People will sit or step on the plastic lid of a reception robot's battery box, so five of these carry it from wall to wall, 50 mm apart. The datum is the box's rim, midway between front and rear wall. The walls' insides stand about 133 mm from the middle. Each has a ledge 8 mm thick with slots 6 mm wide, whose floors lie 54 mm above the rim; fuse and leads take the room below that. The lid's underside is flat at 73 mm, and inside 120 mm from the middle it rises by 12 mm, over a slope 30° off upright. Inside, the lid is rounded to a radius of 5 mm where its top meets the walls, and round the top of the rise. One heel may bring 1,000 N down on a single bearer. 150 are needed a year.

The room is shallow, so the piece has to use all the height between ledge and lid. A plate on edge does that with little weight. It is laser-cut from 4 mm aluminium 6061-T6, which also gives the sloped outline for nothing.

The bearer is 264 mm long and leaves about 1 mm at each wall. It is 18.85 mm high at the ends and 30.85 under the raised panel, with 0.15 mm left under the lid for adhesive.

A heel at midspan gives 1,000 × 264/4 = 66 N m. The section modulus there is 4 × 30.85²/6 = 634 mm³, so the stress is 104 MPa, well under this alloy's yield of about 240. It bends by 0.6 mm. At 18.85 mm all along, the stress would be 279 MPa and it would yield. The ledges' slots keep it from falling over, and its upper corners are cut by 5 mm to clear the lid's rounding.

The part in FreeCAD (millimetres):

```python
"""Lid bearer. Five stand on edge from wall to wall, their ends on the ledges, and the lid's top is bedded on them in elastic glue.
Under a heel of 1000 N the panel sags by 1.2, and its ABS stays under 20 MPa.
Drawn lying flat: x runs from wall to wall, from the middle; y is the height above the box's rim, and z the thickness"""

import FreeCAD as App
import Part
from FreeCAD import Vector

GLUE = 0.15
WALL = 3
BOX = (352, 276, 24)
BOX_RIM = 222
LID_TOP = 298
LID_PANEL = (252, 244, 24)
PANEL_H = 12
BEARER_T = 4
BEARER_Z = 276
LID_DEEP = LID_TOP - BOX_RIM
raised = True

low, flat, end, panel = BEARER_Z - BOX_RIM, LID_DEEP - WALL - GLUE, BOX[1] / 2 - 2 * WALL, LID_PANEL[1] / 2 - WALL
half = [(end, low), (end, flat - 5), (end - 5, flat)] + ([(panel, flat), (panel - 9, flat + PANEL_H)] if raised else [])
points = [Vector(y, z, 0) for y, z in half + [(-y, z) for y, z in half[::-1]]]
profile = Part.Face(Part.makePolygon(points + points[:1]))

result = profile.extrude(Vector(0, 0, BEARER_T))
Part.show(result)
```
